Design the holder that carries a dive torch beside the payload rail of an underwater vehicle. The user takes the torch out by hand after every outing.

Datum: the torch's axis, x aft.

- Torch: 0.10 kg; 22 mm barrel between shoulders at x = -18 and 17.2.
- Rail: top face 6 mm below the axis, near edge 44 mm inboard, tapped M3 at 47.5 mm inboard, x = -11 and 13.
- A strut stands on the rail from 52.5 mm inboard.
- Load: 10 N on the torch in handling.
- The torch must not slide or turn by itself.
- Fresh and salt water. Quantity: 5 a year.

Removal by hand without tools calls for an open spring ring. Its bore is 21.4 mm when slack, so it grips the 22 mm barrel by 0.3 mm a side. The mouth is 18.5 mm wide: the lips spread 3.5 mm to let the torch in, and the ring then wraps about 240° of it. At 34.8 mm long it fills the waist, and the two shoulders stop the torch from sliding.

PETG is tough enough to spring. The part is printed standing on its front face, so that ring and arm both bend along the layers and not across them. The ring's wall is 2.2 mm; how many openings it lasts is to be tested.

A 4 mm plate reaches over the rail and ends 52 mm inboard, short of the strut. At the screws 10 N gives 10 × 47.5 / ((34.8 - 6.8) × 4² / 6) = 6.4 MPa. Taking the torch out loads the plate more. With E = 2,000 MPa, I = 34.8 × 2.2³ / 12 = 31 mm⁴ and a mean radius of 11.8 mm, a ring of 240° needs about 2,000 × 31 × 3.5 / (4.4 × 11.8³) = 30 N to spread its lips. The barrel wedges them apart, so a straight pull peaks before they are fully open: at a gap of 21.2 mm each lip presses with 30 × 2.7 / 3.5 = 23 N, the wedge angle is arccos(21.2 / 22) = 15.5°, and a friction of 0.3 adds 16.7°, which makes 2 × 23 × tan 32.2° = 29 N. At the screws that is at most 29 / 10 × 6.4 = 18 MPa; a friction of 0.5 would make it 42 N and 27 MPa. PETG yields at about 45 MPa, so the plate stands the pull, and the test of openings is to cover the plate as well as the ring. Towards the ring the plate deepens into a web, which stiffens the long reach.

The part in CadQuery (millimetres):

```python
"""Torch clip. About the torch's axis. The open ring, drawn slack, springs 3.5 mm over the torch's body, grips it by 0.3 a side, and fills the waist between two shoulders."""

import cadquery as cq

M3_CLEAR = 3.4
RAIL_W = 31
RAIL_Z = -132
CLIP_SCREWS, CLIP_SCREW_Y = (-11, 13), -12
TORCH_Y, TORCH_Z, TORCH_D = -59.5, -126, 22
CLIP_X, CLIP_WALL, CLIP_GRIP, CLIP_MOUTH, CLIP_LEAN = (-17.8, 17), 2.2, 0.3, 18.5, 30
PLATE_T, PLATE_Y, PLATE_R, RAMP_END = 4, -7.5, (5, 3), 13  # the corners' radii: fore, aft
CLIP_RIM = 0.6

inside = TORCH_D / 2 - CLIP_GRIP
root, seat, edge = PLATE_Y - TORCH_Y, RAIL_Z - TORCH_Z, -RAIL_W / 2 - 2 - TORCH_Y
length = CLIP_X[1] - CLIP_X[0]

side = cq.Workplane("YZ", origin=(CLIP_X[0], 0, 0))
plate = (
    side.polyline([(root, seat), (root, seat + PLATE_T), (inside - 2, seat + PLATE_T + 1.5), (inside - 2, seat + 1.5), (edge, seat)])
    .close()
    .extrude(length)
)
ramp = (
    side.polyline([(edge, seat + 1), (edge, seat + PLATE_T), (inside - 2, 5.5), (inside - 2, seat + 2.5)])
    .close()
    .extrude(RAMP_END - CLIP_X[0])
)

# the ring's own plane: x points out through the mouth
ring = side.transformed(rotate=(0, 0, CLIP_LEAN - 90))
band = ring.circle(inside + CLIP_WALL).extrude(length).edges("%CIRCLE").chamfer(CLIP_RIM)
bore = ring.circle(inside).extrude(length)
mouth = ring.center(7.5, 0).rect(15, CLIP_MOUTH).extrude(length)

clip = plate.union(ramp).union(band).cut(bore).cut(mouth)
clip = clip.edges("|X").edges("<Z").fillet(0.7)
for x, radius in zip(CLIP_X, PLATE_R):
    corner = cq.selectors.NearestToPointSelector((x, root, seat + PLATE_T / 2))
    clip = clip.edges("|Z").edges(corner).fillet(radius)

clip = (
    clip.copyWorkplane(cq.Workplane("XY", origin=(0, CLIP_SCREW_Y - TORCH_Y, seat + PLATE_T + 2)))
    .pushPoints([(x, 0) for x in CLIP_SCREWS])
    .cboreHole(M3_CLEAR, 7.6, 2)
)

result = clip
```
